Handles, jaws and blades of a pocket tool turn on this pin, which also holds their stack together. Datum: the outer face of the back wall.

- Stack from there: wall 1 mm, inside 9.1 mm, wall 1 mm, blade gap 3.5 mm, cover 1 mm. At some places the cover's screw seat is sunk 0.3 mm.
- Reamed bores Ø5 in walls and blades; looser ones elsewhere.
- An M3 screw, 6 mm under its head and with a short plain neck, enters from the cover side. It must be able to take up the stack's side play.
- The jaw pulls with up to 2,550 N between the two walls.
- It is pushed in behind an assembly pin that holds the stack in line.
- It must be held with a T10 driver while the screw turns.
- Sweat, rain, light oil.
- Three per tool, 900,000 a year.

The stack is 15.6 mm high, or 15.3 mm under a sunk seat. The shank is 15.1 mm long, so it always ends at least 0.2 mm short of the screw's head, and the screw closes on the stack instead of on the post.

Its diameter is 4.97 mm, a close running fit in the reamed bores. The second wall lies over the tapped part, where 12.3 mm² of section is left. Half the jaw's pull gives 1,275 / 12.3 = 104 MPa in shear.

I cold head it from 420 stainless, which can be hardened against wear, and tap it M3. The thread reaches 7 mm deep in a 9 mm hole, so the screw cannot bottom. A 3.2 mm mouth, 0.8 mm deep, clears the screw's plain neck.

The domed head, Ø7.8 × 2 mm, has a T10 socket 1.3 mm deep. A 0.3 mm chamfer on the other end follows the assembly pin through the stack.

The part in FreeCAD (millimetres):

```python
"""Pivot post."""

from math import cos, hypot, radians, sin, sqrt
import FreeCAD as App
import Part
from FreeCAD import Vector

HEAD_D, HEAD_H, HEAD_RIM, HEAD_FLAT, DOME_R = 7.8, 2, 0.3, 3.4, 5
LOBE, HOLLOW, SOCKET_DEPTH = (1.6, 0.22), (0.95, 0.5), 1.3  # corners and radii of the ISO 10664 T10 socket, 2.8 by 2.05
POST_D, POST_L = 4.97, 15.1  # a post ends short of its screw's head, so the screw takes up the side play
POST_LEAD = 0.3  # chamfer with which a post follows the assembly pin through its stack
THREAD = 3
PITCH = 0.5
TAP_DEPTH = 7
DRILL_DEPTH = 9
MOUTH_D, MOUTH_DEPTH = 3.2, 0.8  # room in a post for the screw's plain neck


def socket():
    corners = [
        Vector(r * cos(radians(30 * k)), r * sin(radians(30 * k)), HEAD_H - SOCKET_DEPTH)
        for k, (r, _) in enumerate([LOBE, HOLLOW] * 6)
    ]
    body = Part.Face(Part.makePolygon(corners + corners[:1])).extrude(Vector(0, 0, SOCKET_DEPTH))
    for r, radius in (LOBE, HOLLOW):
        edges = [e for e in body.Edges if all(abs(hypot(v.X, v.Y) - r) < 0.01 for v in e.Vertexes)]
        body = body.makeFillet(radius, edges)
    return body


def button(shank, length, lead):
    """A domed head on its shank."""
    top = Vector(HEAD_FLAT / 2, 0, HEAD_H)
    rim = Vector(HEAD_D / 2, 0, HEAD_RIM)
    chord = rim - top
    rise = DOME_R - sqrt(DOME_R**2 - (chord.Length / 2) ** 2)
    crown = (top + rim) * 0.5 + Vector(-chord.z, 0, chord.x) * (rise / chord.Length)

    inner = Part.makePolygon([Vector(0, 0, -length), Vector(0, 0, HEAD_H), top])
    dome = Part.Arc(top, crown, rim).toShape()
    outer = Part.makePolygon([
        rim,
        Vector(HEAD_D / 2, 0, 0),
        Vector(shank / 2, 0, 0),
        Vector(shank / 2, 0, lead - length),
        Vector(shank / 2 - lead, 0, -length),
        Vector(0, 0, -length),
    ])
    profile = Part.Face(Part.Wire(inner.Edges + [dome] + outer.Edges))
    return profile.revolve(Vector(0, 0, 0), Vector(0, 0, 1), 360).cut(socket())


result = button(POST_D, POST_L, POST_LEAD)
for diameter, depth in (
    (THREAD - PITCH, DRILL_DEPTH),
    (THREAD, TAP_DEPTH),
    (MOUTH_D, MOUTH_DEPTH),
):
    result = result.cut(Part.makeCylinder(diameter / 2, depth, Vector(0, 0, -POST_L)))
Part.show(result)
```
